- Needed: 400,000 a year, one for each end of a toy quadcopter's axle. A free-running cage wheel turns on it.
- Datum: the end face of the axle, outward positive.
- Axle: stainless wire, 1.6 mm, with a knurl 1.7 mm over its teeth from -1 to -6 mm. The part must stay on it without glue.
- Wheel: PA6 hub with a 2.4 mm hole, 3.2 mm long, nominally from +1.1 to +4.3 mm. The hole's inner mouth is countersunk to 2.7 mm. The wheel is pushed on from outside, once, and must then stay on with about 0.5 mm of end float.
- Load: 0.15 N across the axle at 191 rpm, plus knocks when the 30 g toy falls 1.5 m.
- No grease; household dust, 5 to 35 °C.

Acetal slides well on nylon without grease, which settles the material. Moulding gives socket, bearing pin and catch in one piece.

The socket is 3.2 mm outside with a 1.58 mm bore, so the wall is 0.8 mm. It takes in 6.7 mm of axle and covers the whole knurl. A 0.8 mm floor meets the axle's end and sets the shoulder's place.

The pin is 2.25 mm in the 2.4 mm hole. It is 3.8 mm long to the barbs, which leaves the 3.2 mm hub 0.6 mm of float. The barbs stand 0.3 mm over the hole on each side. A slit lets them close and still leaves 0.25 mm between the legs.

The first 1 mm of the pin stays solid for stiffness. That shortens the legs to 2.8 mm. Each is a segment of the round pin, 0.8 mm thick, and its outer face lies 0.47 mm from the neutral axis, so it strains 3 × 0.47 × 0.3 / 2.8² = 5.4 %. This is high, so the snap is meant for one assembly and must be tested.

CAD program (CadQuery, mm):

```python
"""Hub sleeve. Its shoulder is on z = 0, which lies 0.8 outward of the axle's end; +z points outward."""

import cadquery as cq

BOSS_LENGTH = 3.2  # of the hole that an arrowhead snaps through
HUB_HOLE = 2.4
BARB, BARB_LAND, HEAD_L = 0.3, 0.3, 1.6
HEAD_TAPER = [(0.95, 0.15, 0.15), (HEAD_L, 0.4, 0.45)]  # height, and how far the head has drawn in at its barbs and beside them; it is oval, so that it is round when closed
SPLIT_ROOT_W, SPLIT_W, SPLIT_TIP_W, SPLIT_ROUND = 0.65, 0.85, 1.2, 0.3  # the legs stay 0.25 apart while the barbs pass
SLEEVE_D, SLEEVE_L, SLEEVE_FLOOR = 3.2, 7.5, 0.8
HUB_PLAY, HUB_FLOAT, JOURNAL_SOLID = 0.15, 0.6, 1  # the wheel turns on the sleeve's pin, between its shoulder and its barbs
AXLE_D = 1.6
AXLE_BORE = AXLE_D - 0.02


def mirrored(half):
    """The whole outline from its +x half."""
    return [*half, *((-x, y) for x, y in half[::-1] if x)]


def blind_socket(outside, length, bore, floor):
    """A socket below z = 0, with a lead-in at its mouth."""
    return (
        cq.Workplane("XZ")
        .polyline([(0, -floor), (bore / 2, -floor), (bore / 2, 0.3 - length), (bore / 2 + 0.12, -length), (outside / 2 - 0.1, -length), (outside / 2, 0.1 - length),
                   (outside / 2, 0), (0, 0)])
        .close()
        .revolve(360, (0, 0, 0), (0, 1, 0))
    )


def arrowhead(hole, play, length, solid):
    """A pin on z = 0 that snaps through a hole: its barbs stand at length, and it is split down to solid."""
    pin = cq.Workplane("XY").circle((hole - play) / 2).extrude(length)

    head = cq.Workplane("XY")
    for z, across, beside in [(0, 0, 0), (BARB_LAND, 0, 0), *HEAD_TAPER]:
        head = head.copyWorkplane(cq.Workplane("XY", origin=(0, 0, length + z))).ellipse(hole / 2 + BARB - across, hole / 2 - beside)
    head = head.loft(ruled=True)

    slit = (
        cq.Workplane("XZ", origin=(0, hole, 0))
        .polyline(mirrored([(SPLIT_ROOT_W / 2, solid), (SPLIT_W / 2, length), (SPLIT_TIP_W / 2, length + HEAD_L)]))
        .close()
        .extrude(2 * hole)
        .faces("<Z")
        .edges("|Y")
        .fillet(SPLIT_ROUND)
    )
    return pin.union(head).cut(slit)


sleeve = blind_socket(SLEEVE_D, SLEEVE_L, AXLE_BORE, SLEEVE_FLOOR).union(
    arrowhead(HUB_HOLE, HUB_PLAY, BOSS_LENGTH + HUB_FLOAT, JOURNAL_SOLID)
)

result = sleeve
```
